Four uprights carry the cargo bin, sliding door and screen of an indoor delivery robot. Each stands between two plates 530 mm apart, which hold it by M5 screws on its axis reaching up to 11 mm in; 228.7 mm above its foot, a shelf is held against one side by an M5 screw that reaches 9.7 mm in and must not slip down. Door rails, a motor, an adjustable belt idler and cable clips fix to the other sides with M3 and M5 screws, at heights set during assembly. A van jolt pushes each with 120 N, 350 mm up. The rails need a face at least 9 mm wide; 8,000 a year.

Fixings at heights not known in advance call for slots rather than rows of holes. A 20 × 20 mm aluminium profile has a 6 mm slot in every side, for nuts that slide, and a core hole that takes the end screws.

It is sawn to 530 mm, and the core is tapped M5, 14 mm deep, at both ends. No other machining is needed but one hole.

That hole stops the shelf from slipping. It is 5.2 mm across and crosses the post 228.7 mm up. The slot is 6.3 mm deep, so the shelf's screw passes its nut and stands 3.4 mm in the hole, which also sets the shelf's height.

As a cantilever the post sees 120 N × 350 mm / 728 mm³ = 58 MPa, well below the yield of 6063-T6.

The model, in FreeCAD:

```python
"""Post."""

import FreeCAD as App
import Part
from FreeCAD import Vector

SHEET = 2.28
POST_W = 20
POST_L = 530
RISER_TOP = 300
POST_Z = RISER_TOP + SHEET
FLOOR_SCREW_Z = 531


def holes(points, d, axis=Vector(0, 0, 1), reach=20):
    """Cutters for holes along `axis`, which reach equally far to each side of their points."""
    return [Part.makeCylinder(d / 2, 2 * reach, p - axis * reach, axis) for p in points]


SLOT_LIP, SLOT_DEPTH, POST_THREAD, POST_CROSS_HOLE = 1.8, 6.3, 14, 5.2


def post_section():
    """20 x 20 profile with four 6 mm slots and a core hole for M5."""
    face = POST_W / 2
    half = [(face + 1, 3.1), (face - SLOT_LIP, 3.1), (face - SLOT_LIP, 5.5), (face - 3.4, 5.5), (face - SLOT_DEPTH, 2.6)]
    points = [Vector(x, y, 0) for x, y in half] + [Vector(x, -y, 0) for x, y in half[::-1]]
    slot = Part.Face(Part.makePolygon(points + points[:1]))
    slots = [slot.rotated(Vector(0, 0, 0), Vector(0, 0, 1), 90 * i) for i in range(4)]
    core = Part.Face(Part.Wire(Part.makeCircle(2.1)))

    radius = 1.5
    inner = POST_W - 2 * radius
    outline = Part.makePlane(inner, inner, Vector(-inner / 2, -inner / 2, 0)).makeOffset2D(radius)
    return outline.cut(slots + [core]).Faces[0]


post = post_section().extrude(Vector(0, 0, POST_L))
post = post.cut(holes([Vector(0, 0, 0), Vector(0, 0, POST_L)], 5, reach=POST_THREAD))
post = post.cut(holes([Vector(0, 0, FLOOR_SCREW_Z - POST_Z)], POST_CROSS_HOLE, Vector(1, 0, 0)))  # the tip of the shelf's screw stands in it, and sets the shelf's height

result = post
Part.show(result)
```
